- Mounts a glass code disc on the end of a servo motor's shaft, and must be clamped at any angle while the encoder is phased.
- Datum: the shaft's end face, heights rearward.
- Shaft end: 5.99 mm across, 15 mm long, with an M3 thread 7 mm deep in its centre.
- Disc: glass, 31 mm outside, 10 mm bore, 1 mm thick, bonded on. Its front face belongs at height 0, and its gap to a sensor depends on that.
- In front: a fixed floor at −9.0, and a fixed deck with a 16.5 mm hole from −2.5 to −1.1.
- Behind: the circuit board, from 2.5 to 4.1, with a 12 mm hole. Hub and screw are reached only through it.
- 4000 rpm, air at 100 °C, 10,000 a year.

Glass and hub heat up together, so the metal should grow like glass. Ferritic 430 comes close; aluminium would strain the bond about ten times as much.

The hub is a cap, turned from bar. A 6 H6 bore, 8.5 mm deep, guides it on the shaft, and the bore's floor seats on the shaft's end. The disc's shoulder is at the same height as that floor, so no long dimension enters the sensor's gap. An M3 screw through the 4 mm end wall clamps the hub by friction, at any angle.

The body is 15 mm across, 0.75 mm clear of the deck's hole, and stops 0.5 mm above the floor. The disc's spigot is 9.94 mm, which leaves 0.03 mm all round for glue and for centring the track under a microscope.

Two flats, 8 mm apart and 1.5 mm high, stand within the board's hole, where a key can turn the hub.

CAD program (CadQuery, mm):

```python
"""Disc hub. The floor of its bore seats on the shaft's end, which sets the disc's gap. A key turns it by its flats until the centre screw clamps it.

z runs rearward from the hub's front end, so the shaft's end face, height 0 in the brief, is at z = 8.5.
SHAFT_END, DISC_HUB_Z and DISC_Z are distances behind the motor's mounting face.
"""

import cadquery as cq

M25 = 2.5
M3 = 3
M4 = 4
CLEAR = {M25: 2.9, M3: 3.4, M4: 4.5}
BOND = 0.03
RING_EDGE = 0.3
STUB_D = 6
SHAFT_END = 112.5
DISC_HUB_Z, DISC_HUB_D, DISC_HUB_WALL, HUB_FLATS, HUB_FLAT_H = 104, 15, 4, 8, 1.5
DISC_HUB_L = SHAFT_END + DISC_HUB_WALL - DISC_HUB_Z
DISC_Z = 112.5
DISC_HOLE = 10


def section(points):
    """Half a section (radius, z), to be revolved about z."""
    return cq.Workplane("XZ").polyline(points).close()


bore, body, spigot, seat, c = STUB_D / 2, DISC_HUB_D / 2, DISC_HOLE / 2 - BOND, DISC_Z - DISC_HUB_Z, RING_EDGE
top, floor, hole = DISC_HUB_L, SHAFT_END - DISC_HUB_Z, CLEAR[M3] / 2
hub = section([(hole, floor), (bore, floor), (bore, c), (bore + c, 0), (body - c, 0), (body, c), (body, seat), (spigot, seat), (spigot, top - c), (spigot - c, top), (hole, top)]).revolve(360, (0, 0, 0), (0, 1, 0))
flats = (
    cq.Workplane("XY", origin=(0, 0, top))
    .pushPoints([((HUB_FLATS + body) / 2, 0), (-(HUB_FLATS + body) / 2, 0)])
    .rect(body, DISC_HUB_D)
    .extrude(-HUB_FLAT_H)
)

result = hub.cut(flats)
```
